- Joins a castor to one corner of a machine's stand, and sets that corner's height.
- Above: an M24 nut, 12 mm high, welded under a 6 mm corner plate with a 24.5 hole. The plate's underside is the datum. A second 12 mm nut locks from below.
- Below: a castor with an M12 stem 20 long. Its top face is 150 under the datum, its axle 199 under.
- The corner must also go 40 mm lower than this. There is free room above the plate.
- Load: 320 N upright, when two corners carry a 65 kg machine; 150 N sideways at the axle when a wheel hits a sill.
- Wet floor, in plain view.
- 1,600 a year.

Nut and stem fix both ends, so the leg is a plain 24 mm bar, 152 mm long: 150 down to the castor, and 2 mm up into the plate's hole so that the welded nut is filled.

The M24 thread runs 70 mm down from the top. The two nuts and those 2 mm take 26, which leaves 44 mm for lowering the corner. The foot is tapped M12 with 24 mm of full thread, so the 20 mm stem seats on its plate before it bottoms.

A knock bends the leg most at the lock nut, 175 mm above the axle: 150 N x 175 mm over the thread core's 824 mm³ is 32 MPa. Mild steel bar is ample, and it turns and threads cheaply.

Zinc with a black passivation keeps rust off. A 2 mm chamfer at the top leads into the nut.

The model, in build123d:

```python
"""Leg, upright: its foot, on the castor's top face, is at z = 0, and the corner plate's underside at z = 150."""

import math
from build123d import *

SHEET = 2
PITCH = {3: 0.5, 4: 0.7, 5: 0.8, 6: 1, 8: 1.25, 10: 1.5, 12: 1.75, 24: 3}
STAND_H = 200
STAND_TOP = 420
LEG_D = 24
CASTOR_H = 70
STEM_D = 12
STEM_L = 20
STEM_THREAD, LEG_CHAMFERS = (STEM_D, STEM_L + 4), (1, 2)
LEG_L = STAND_TOP - STAND_H + SHEET - CASTOR_H
FLIP = Rot(180, 0, 0)


def pilot_depth(d, depth):
    return depth + math.ceil(3 * PITCH[d])


def tap(places, d, depth, under=0):
    """Blind threads that start so far under each place, with the tap drill's hole beyond them."""
    core, deep = (d - PITCH[d]) / 2, pilot_depth(d, depth)
    section = Plane.XZ * outline((0, 0), (d / 2, 0), (d / 2, -depth), (core, -depth), (core, -deep), (0, -deep - 0.6 * core))
    with Locations(*[place * Pos(0, 0, -under) for place in places]):
        add(Solid.revolve(section, 360, Axis.Z), mode=Mode.SUBTRACT)


def outline(*points):
    return Face(Wire.make_polygon([Vector(p) for p in points]))


def turned(*points):
    """Revolves a half section of (radius, z) about z."""
    revolve(Plane.XZ * outline(*points), Axis.Z)


with BuildPart() as part:
    r, (foot, top) = LEG_D / 2, LEG_CHAMFERS
    turned((0, 0), (r - foot, 0), (r, foot), (r, LEG_L - top), (r - top, LEG_L), (0, LEG_L))
    tap([FLIP], *STEM_THREAD)

result = part.part
```
